Background: each of a drone's two hatches is held by a small sprung bolt in a housing. The user draws the bolt back with a thumb or fingertip, and this part is what they push.

- It is carried by the bolt, a glass-filled nylon bar 5 mm wide and 5.7 mm thick. The bolt's upper face lies 1.65 mm below the housing's top, and its underside slides.
- It passes through a slot 3.7 mm wide in the housing, and travels 6 mm along it.
- The spring resists with 2 N at rest and 6 N at full travel; allow for a rough push of 20 N sideways at the tip.
- It must not work loose with motor vibration.
- Used outdoors, often with gloves.
- 4,000 a year.

A rough thumb settles the material. The knob is a turned pin with an M2.5 thread, screwed into the bolt up to a shoulder with thread lock. This must be a cyanoacrylate kind made for plastics: the usual anaerobic kind needs bare metal to set, and finds none between nylon and anodised aluminium. Behind the thread is a 1.9 mm relief groove, the weakest section. A push of 20 N at the tip acts up to 11.8 mm from it: 236 N mm over 0.67 mm³ is 350 MPa. That would yield a common 6061 alloy, while 7075-T6 holds to about 500 MPa.

The thread end is 5.6 mm long, just short of the bolt's 5.7 mm, so nothing drags underneath. The 3.4 mm shank runs in the 3.7 mm slot. Above it the pin widens to a 4.4 mm head that a glove can catch, and it stands about 9 mm above the housing.

Every feature is round, so the lathe finishes it from bar in one chucking. Black anodising protects it outdoors.

The part in CadQuery (millimetres):

```python
"""Latch knob. Screwed into its bolt up to the shoulder, with thread lock."""

import cadquery as cq

KNOB = (3.4, 4.4, 11)
KNOB_PEG, KNOB_RELIEF = (2.5, 0.45, 5.6), (1.9, 0.8)  # M2.5, pitch, length; diameter, width


def knob_profile():
    """Radius and height, from the end of the thread to the top; the shoulder is at z = 0."""
    (shank, head, height), (d, _, peg), (relief_d, relief) = KNOB, KNOB_PEG, KNOB_RELIEF
    return [(d / 2 - 0.3, -peg), (d / 2, 0.3 - peg), (d / 2, -relief), (relief_d / 2, -relief), (relief_d / 2, 0), (shank / 2, 0), (shank / 2, height - 4),
            (head / 2, height - 2.5), (head / 2, height - 0.8), (head / 2 - 0.8, height)]


result = (
    cq.Workplane("XZ")
    .polyline([(0, -KNOB_PEG[2]), *knob_profile(), (0, KNOB[2])])
    .close()
    .revolve(360, (0, 0), (0, 1))
)
```
